- Closes a drone's motor pod, carries its speed controller and lamp board, and takes away their heat.
- Datum: x outward from the motor's axis, z = 0 on the lid's inner face.
- The pod's rim is 74 x 41 mm, from x -38 to 36. M3 posts stand outside it at x 23 and -33, y ±23.5.
- Controller: M2.5 screws at x -30 and 3, y ±14.5. Its transistors cover 26 x 22 mm and hang 1.4 mm below the board. A 2 mm thermal pad goes under them and wants about a fifth of squeeze.
- Lamp board: M2.5 at x 19, y ±14.5, level with the controller. Its light must show outside through a bonded pane, 16.6 x 29.6 mm.
- Air up to 45 °C, light rain. 800 a year.

Heat decides the material: the lid is milled from 6061-T6, so the heat of the controller's transistors passes through the pad into metal that is open to the air.

Six bosses, 3 mm high, carry the two boards. With transistors of 1.4 mm, that leaves 1.6 mm for the 2 mm pad, which is the squeeze it wants. The bosses are drilled through for M2.5 threads. These holes open to the outside, so the screws are set in threadlocker, which also keeps the rain out. The lamp board's heat also goes into the lid through its two.

Outside, six fins 1.8 mm thick and 4.5 mm high stand at a 7 mm pitch under the controller. They are 22 mm long, so they end short of the screw holes.

The plate itself is 1.5 mm thick and reaches past the rim to the posts. At the lamps it has a 12 x 20 mm window, in a recess of 17 x 30 mm, 0.5 mm deep, which leaves a ledge to bond the pane on.

The model, in build123d:

```python
"""Pod lid. Its inner face, the brief's z = 0, lies at z = -8 here; z points into the pod."""

from build123d import *

POD_IN = -38
POD_OUT = 36
LID_Z = -8
LID_T = 1.5
POSTS, FLANGE_HALF = [(x, s * 23.5) for x in (23, -33) for s in (1, -1)], 27
FIN_X, FIN_T, FIN_HALF, FIN_H = [-32 + 7 * k for k in range(6)], 1.8, 11, 4.5
ESC_BOLTS = (-30, 3)
LAMP_X = 19
BOARD_BOLT_Y = 14.5
BOARD_BOSS = 3
LENS, WINDOW, LENS_RECESS = (17, 30), (12, 20), 0.5
BASE = (Align.CENTER, Align.CENTER, Align.MIN)
TOP = (Align.CENTER, Align.CENTER, Align.MAX)


def pod_flange():
    with BuildSketch() as flange:
        half = [(POD_IN, -FLANGE_HALF), (27, -FLANGE_HALF), (POD_OUT, -13)]
        Polygon(*half, *[(x, -y) for x, y in reversed(half)], align=None)
        fillet(flange.vertices(), 3.5)
        with Locations(*POSTS):
            Circle(1.7, mode=Mode.SUBTRACT)
    return flange.sketch


def board_bolts(*rows):
    return [(x, s * BOARD_BOLT_Y) for x in rows for s in (1, -1)]


flange, under = pod_flange(), LID_Z - LID_T
with BuildPart() as lid:
    extrude(Pos(0, 0, under) * flange, LID_T, dir=(0, 0, 1))
    with Locations(*[(x, 0, under) for x in FIN_X]):
        Box(FIN_T, 2 * FIN_HALF, FIN_H, align=TOP)
    with Locations(*[(x, y, LID_Z) for x, y in board_bolts(*ESC_BOLTS, LAMP_X)]):
        Cylinder(2.6, BOARD_BOSS, align=BASE)
        Cylinder(1.25, 10, mode=Mode.SUBTRACT)
    for size, depth in ((LENS, LENS_RECESS), (WINDOW, LID_T)):
        with BuildSketch(Plane.XY.offset(under)):
            with Locations((LAMP_X, 0)):
                RectangleRounded(*size, 3)
        extrude(amount=depth, mode=Mode.SUBTRACT)

result = lid.part
```
